- Closes the rear of a servo motor and carries bearing, encoder and power connector.
- Datum: joint with the stator, z = 0, rearward positive, y up.
- Stator: spigot 109.97 x 2 mm; 4 mm pin at radius 58, 0 degrees, 6.3 mm proud; four M6 screws on a 123 mm circle from 30 degrees, tips at z = 22.5. Body 126 mm across.
- Bearing 47 mm outside, z = 13 to 27, sliding on a 2.2 mm spring behind it; 320 N.
- Windings reach z = 20 outside radius 27.8 and below y = -26.7; their leads loop on to z = 36.
- Encoder at z = 44: 66 mm pilot, 4.5 mm long; four M4 on a 78 mm circle; 3 mm dowel at radius 24.5, top. A 6 mm way for its sensor plug at radius 29.6, bottom.
- Connector: seat at y = 62.5, centre z = 17.5; four M3 on a 32 mm circle; 16 mm lead hole.
- An M4 earth screw on bare metal.
- IP64. 20,000 a year.

So many seats in one piece call for a die casting. I choose A380, with a slide for the connector's lead hole and machining only where something fits.

The 110 mm register for the stator and the 47 mm bearing seat both open to the front, so one chucking makes them concentric. The bearing's hub is 54 mm across and stands on the back wall, which six ribs stiffen. A flat on its underside gives the sensor's lead a straight way to its hole. The spring bears on a shoulder at z = 29.2.

The M6 threads start 12 mm deep, behind a cored lead, which leaves 10.5 mm of engagement for the screws. The encoder's register is 5.5 mm deep, 1 mm more than the pilot, so the module seats on the faced rear land and its seal closes. The earth screw has its own boss, spot-faced at z = 28.

CAD program (CadQuery, mm):

```python
"""Rear shield."""

from math import cos, hypot, radians, tan
import cadquery as cq

AXIS_HEIGHT = 63
FLANGE_LEN = 20
RING_LEN = 20
SHEET = 0.5  # with its varnish
SHEETS = 135  # stacks are built to height under pressure, a sheet more or less, and so hold 0.25 either way
STACK_LEN = SHEETS * SHEET
END_SHEETS = 4  # round sheets at each end of the stack, inside the castings
END_LEN = END_SHEETS * SHEET
SHIELD_LEN = 44
STACK_AT = FLANGE_LEN + RING_LEN
SHIELD_AT = STACK_AT + STACK_LEN
STATOR_OUTLINE = (AXIS_HEIGHT, 60.3, 38, 14, 2)
SHIELD_OUTLINES = {0: STATOR_OUTLINE, 22: (61.4, 58.3, 37.5, 13.8, 2.4), SHIELD_LEN: (57.3, 53.3, 36.7, 13.4, 3)}
SHIELD_ROOM = {0: (58.5, 55.8, 33.6, 16, 2), 20: (57, 54, 32.9, 16.5, 2), 39.5: (53.8, 50.2, 32, 16, 2)}
SHIELD_EDGE, SHIELD_FLAT_D, SHIELD_FALL = 1, 108, 8  # the back falls away toward the corners, in degrees
SHIELD_LAND_D = 90  # faced for the encoder housing
STOCK = 0.6
DRAFT = 2
CAST_FILLET = 1.2
LEAD_IN = 0.5
EDGE_BREAK = 0.3
THREADS = {2.5: (0.45, 5.5, 6.5), 3: (0.5, 5.5, 6.5), 4: (0.7, 9, 10.5), 6: (1, 14.5, 17), 8: (1.25, 19, 25)}  # pitch, tapped depth, drilled depth
REAM_STOCK, REAM_CLEAR, DRILL_POINT = 0.2, 0.6, 140
RIB = 3
BOLT_PCD = 123
BOLT = 6
TIE_ANGLE = 30
TIE_LEAD_D, TIE_LEAD = 7.6, 12  # the thread lies behind a cored lead
CORED_HOLE_D, CORED_HOLE_DEEP = 4.6, 17
STACK_REGISTER_D, STACK_REGISTER_DEEP = 110, END_LEN + 0.5  # H7
DOWEL_D = 4
DOWEL_PCD = 116
DOWEL_DEEP = 7
REAR_BEARING, REAR_BEARING_AT = (20, 47, 14), 120.5
SPRING_HIGH = 2.2
PAD_LEN, PAD_WIDE, PAD_HIGH, PAD_DRAFT = 38.5, 32.6, 62.5, 1
PAD_BREAK_FROM = 13  # the pad's edges are broken from where it stands clear of the crown
CONNECTOR_AT = 125
LEAD_HOLE = 16
LEAD_HOLE_DEEP = 10.5
REAR_HUB_D, REAR_HUB_AT, REAR_HUB_BORE, REAR_HUB_FLAT = 54, 12, 40, 25.9  # the flat leaves the sensor's lead a straight way
BOSS_AT, BOSS_D, TIE_BOSS_D, PIN_BOSS_D, PAD_BOSS_D = 30, 9, 13, 11, 10
EARTH_R = 44
EARTH_AT = 28
EARTH_SPOT_D = 12
EARTH_SCREW = 4
WIRE_HOLE = 6
WIRE_HOLE_R = 29.6
REGISTER_DEEP, REGISTER_BACK = 5.5, 3  # for the encoder
CARRIER_D = 66
PIN_R = 24.5
PIN_HOLE = 3.02
PIN_DEEP = 4
EAR_PCD = 78
EAR_SCREW = 4
BASE_PCD = 32
BASE_SCREW = 3


def slope(length, angle=DRAFT):
    return length * tan(radians(angle))


def four(tool, diameter, angle):
    """The tool at four places round a pitch circle."""
    spots = cq.Workplane().polarArray(diameter / 2, angle, 360, 4)
    return spots.eachpoint(lambda loc: tool.val().moved(loc), True)


def turned(*points):
    """A round piece from its outline (radius, z)."""
    return cq.Workplane("XZ").polyline(points).close().revolve(360, (0, 0), (0, 1))


def taper(d, start, end, angle=DRAFT):
    """A drafted round from z = start, where it is d across, narrowing toward z = end."""
    return turned((0, start), (d / 2, start), (d / 2 - slope(abs(end - start), angle), end), (0, end))


def drilled(d, depth, mouth=0, mouth_depth=0):
    """A blind hole from z = 0 down with the drill's point; its first length is tapped or reamed to the mouth's size."""
    first = [(mouth / 2, 0), (mouth / 2, -mouth_depth), (d / 2, -mouth_depth)] if mouth else [(d / 2, 0)]
    return turned((0, 0), *first, (d / 2, -depth), (0, -depth - slope(d / 2, 90 - DRILL_POINT / 2)))


def tapped(size):
    pitch, thread, depth = THREADS[size]
    return drilled(size - pitch, depth, size, thread)


def reamed(d, depth):
    return drilled(round(d - REAM_STOCK, 1), depth + REAM_CLEAR, d, depth)


def stack_register():
    """The outline (radius, depth) of the recess that takes the stack's spigot."""
    r = STACK_REGISTER_D / 2
    return [(r + EDGE_BREAK, 0), (r, EDGE_BREAK), (r, STACK_REGISTER_DEEP)]


def facing_front(tool, z):
    return tool.rotate((0, 0, 0), (1, 0, 0), 180).translate((0, 0, z))


def body_outline(z, half, shoulder, wall, hollow, edge):
    """Four crowned sides with a rounded channel along each corner."""
    deep = wall + hollow * (1 - cos(radians(45)))
    side = [(half, 0), (shoulder, wall), (wall + hollow, wall), (deep, deep), (wall, wall + hollow), (wall, shoulder)]
    outline = cq.Workplane(origin=(0, 0, z)).moveTo(shoulder, -wall)
    for quarter in range(4):
        crown, a, b, channel, c, d = side
        outline = outline.threePointArc(crown, a).lineTo(*b).threePointArc(channel, c).lineTo(*d)
        side = [(-y, x) for x, y in side]
    rim = outline.close().val()
    corners = [v for v in rim.Vertices() if hypot(v.X, v.Y) > hypot(shoulder, wall) - 0.01]
    return rim.fillet2D(edge, corners)


def body(outlines):
    return cq.Workplane(obj=cq.Solid.makeLoft([body_outline(z or -STOCK, *row) for z, row in outlines.items()]))


SPRING_SEAT = REAR_BEARING_AT + REAR_BEARING[2] + SPRING_HIGH - SHIELD_AT
PAD_CENTRE = CONNECTOR_AT - SHIELD_AT
REGISTER_FLOOR = SHIELD_LEN - REGISTER_DEEP


def on_pad(tool):
    place = cq.Location(cq.Plane((0, PAD_HIGH, PAD_CENTRE), (1, 0, 0), (0, 1, 0)))
    return tool.newObject([piece.moved(place) for piece in tool.vals()])


def pad_rim(out):
    """The pad's three free edges (x, z), moved outward by so much."""
    near, far = (PAD_WIDE / 2 - slope(z + STOCK, PAD_DRAFT) + out for z in (PAD_BREAK_FROM, PAD_LEN + out))
    return [(-near, PAD_BREAK_FROM), (-far, PAD_LEN + out), (far, PAD_LEN + out), (near, PAD_BREAK_FROM)]


def pad_edge_break():
    outer, inner = (
        cq.Workplane(obj=cq.Solid.makeLoft([
            cq.Wire.makePolygon([(x, height, z) for x, z in pad_rim(out)], close=True)
            for height, out in ((PAD_HIGH, top), (PAD_HIGH - 2 * EDGE_BREAK, EDGE_BREAK))
        ]))
        for top in (EDGE_BREAK, -EDGE_BREAK)
    )
    return outer.cut(inner)


def lead_hole_core(reach=2):
    return on_pad(taper(LEAD_HOLE - 0.6 + 2 * slope(reach - 1), reach, -LEAD_HOLE_DEEP))


def rear_hub(floor):
    flat = REAR_HUB_FLAT + slope(floor - REAR_HUB_AT, 1)
    beyond_flat = (
        cq.Workplane("YZ")
        .polyline([(-REAR_HUB_D, REAR_HUB_AT), (-REAR_HUB_FLAT, REAR_HUB_AT), (-flat, floor), (-REAR_HUB_D, floor)])
        .close()
        .extrude(REAR_HUB_D, both=True)
    )
    return taper(REAR_HUB_D + 2 * slope(floor - REAR_HUB_AT), floor, REAR_HUB_AT).cut(beyond_flat)


def shield_room():
    """What the core forms: the room for coil ends and leads, round the hub, bosses and ribs."""
    floor = max(SHIELD_ROOM)
    room = body(SHIELD_ROOM).faces(">Z").edges().fillet(CAST_FILLET)
    room = room.cut(four(taper(TIE_BOSS_D, floor + 1, -1, 0.9), BOLT_PCD, TIE_ANGLE))
    for side in (1, -1):
        room = room.cut(taper(PIN_BOSS_D, floor + 1, -1, 1.5).translate((side * (DOWEL_PCD / 2 + 0.5), 0, 0)))
    for side in (1, -1):
        room = room.cut(taper(PAD_BOSS_D, floor + 1, -1, 1.5).translate((side * BASE_PCD / 2 * cos(radians(45)), PAD_HIGH - 4.3, 0)))
    room = (
        room.cut(rear_hub(floor))
        .cut(taper(CARRIER_D + 2 * REGISTER_BACK, floor, REGISTER_FLOOR - REGISTER_BACK, 3))
        .cut(four(taper(BOSS_D + 1, floor, BOSS_AT, 3), EAR_PCD, 45))
        .cut(taper(BOSS_D + 1, floor, EARTH_AT - STOCK, 3).translate((EARTH_R, 0, 0)))
    )
    rib = (
        cq.Workplane(origin=(0, 0, floor))
        .moveTo(REAR_HUB_D / 2 - 2 + 35 / 2, 0)
        .rect(35, RIB + 0.8)
        .extrude(BOSS_AT + 1 - floor, taper=3)
    )
    for side in (0, 180):
        for k in (-1, 0, 1):
            room = room.cut(rib.rotate((0, 0, 0), (0, 0, 1), side + k * 45))
    return room


def shield_casting():
    seat, lip = REAR_BEARING[1] / 2, REAR_HUB_BORE / 2
    fall = SHIELD_LEN - slope(20, SHIELD_FALL)
    shield = body(SHIELD_OUTLINES).cut(
        turned((SHIELD_FLAT_D / 2, SHIELD_LEN), (SHIELD_FLAT_D / 2 + 20, fall), (SHIELD_FLAT_D / 2 + 20, SHIELD_LEN)))
    rim = [e for e in shield.edges().vals()
           if e.BoundingBox().zmin > fall and hypot(e.Center().x, e.Center().y) > SHIELD_FLAT_D / 2 + 1]
    shield = shield.newObject(rim).fillet(SHIELD_EDGE)
    pad = (  # connector pad
        cq.Workplane(origin=(0, PAD_HIGH + 1 - 8 / 2, -STOCK))
        .rect(PAD_WIDE, 8)
        .extrude(PAD_LEN + STOCK, taper=PAD_DRAFT)
    )
    return (
        shield.union(pad)
        .union(taper(SHIELD_LAND_D, SHIELD_LEN, SHIELD_LEN + STOCK, 30))
        .cut(shield_room())
        .cut(turned((0, REAR_HUB_AT), (seat - 0.3, REAR_HUB_AT), (seat - 0.95, SPRING_SEAT - STOCK), (lip - 0.85, SPRING_SEAT - STOCK), (lip - 0.3, REGISTER_FLOOR + STOCK),
                    (CARRIER_D / 2 - STOCK, REGISTER_FLOOR + STOCK), (CARRIER_D / 2 - 0.3, SHIELD_LEN + STOCK), (0, SHIELD_LEN + STOCK)))
        .cut(four(taper(TIE_LEAD_D, -STOCK, TIE_LEAD), BOLT_PCD, TIE_ANGLE))
        .cut(four(taper(CORED_HOLE_D, TIE_LEAD, TIE_LEAD + CORED_HOLE_DEEP), BOLT_PCD, TIE_ANGLE))
        .cut(lead_hole_core())
    )


seat, lip, register, c = REAR_BEARING[1] / 2, REAR_HUB_BORE / 2, CARRIER_D / 2, LEAD_IN
shield = (
    shield_casting()
    .intersect(cq.Workplane().box(150, 150, SHIELD_LEN, centered=(True, True, False)))  # both joint faces
    .cut(on_pad(cq.Workplane().box(2 * PAD_WIDE, 2 * PAD_LEN, 2, centered=(True, True, False))))
    .cut(turned((0, REAR_HUB_AT), (seat + c, REAR_HUB_AT), (seat, REAR_HUB_AT + c), (seat, SPRING_SEAT), (lip, SPRING_SEAT), (lip, REGISTER_FLOOR), (register, REGISTER_FLOOR),
                (register, SHIELD_LEN - 0.3), (register + 0.3, SHIELD_LEN), (0, SHIELD_LEN)))  # bearing seat H7, encoder register
    .cut(turned((0, 0), *stack_register(), (0, STACK_REGISTER_DEEP)))
    .cut(four(facing_front(tapped(BOLT), TIE_LEAD), BOLT_PCD, TIE_ANGLE))
    .cut(facing_front(reamed(DOWEL_D, DOWEL_DEEP), 0).translate((DOWEL_PCD / 2, 0, 0)))
    .cut(cq.Workplane(origin=(EARTH_R, 0, EARTH_AT - 2 * STOCK)).circle(EARTH_SPOT_D / 2).extrude(2 * STOCK))
    .cut(facing_front(tapped(EARTH_SCREW), EARTH_AT).translate((EARTH_R, 0, 0)))
    .cut(four(tapped(EAR_SCREW), EAR_PCD, 45).translate((0, 0, SHIELD_LEN)))
    .cut(drilled(WIRE_HOLE, REGISTER_BACK + 1).translate((0, -WIRE_HOLE_R, REGISTER_FLOOR)))
    .cut(reamed(PIN_HOLE, PIN_DEEP).translate((0, PIN_R, REGISTER_FLOOR)))
    .cut(pad_edge_break())
    .cut(on_pad(drilled(LEAD_HOLE, LEAD_HOLE_DEEP)))
    .cut(on_pad(taper(LEAD_HOLE + 2 * EDGE_BREAK, 0, -2 * EDGE_BREAK, 45)))
    .cut(on_pad(four(tapped(BASE_SCREW), BASE_PCD, 45)))
)

result = shield
```
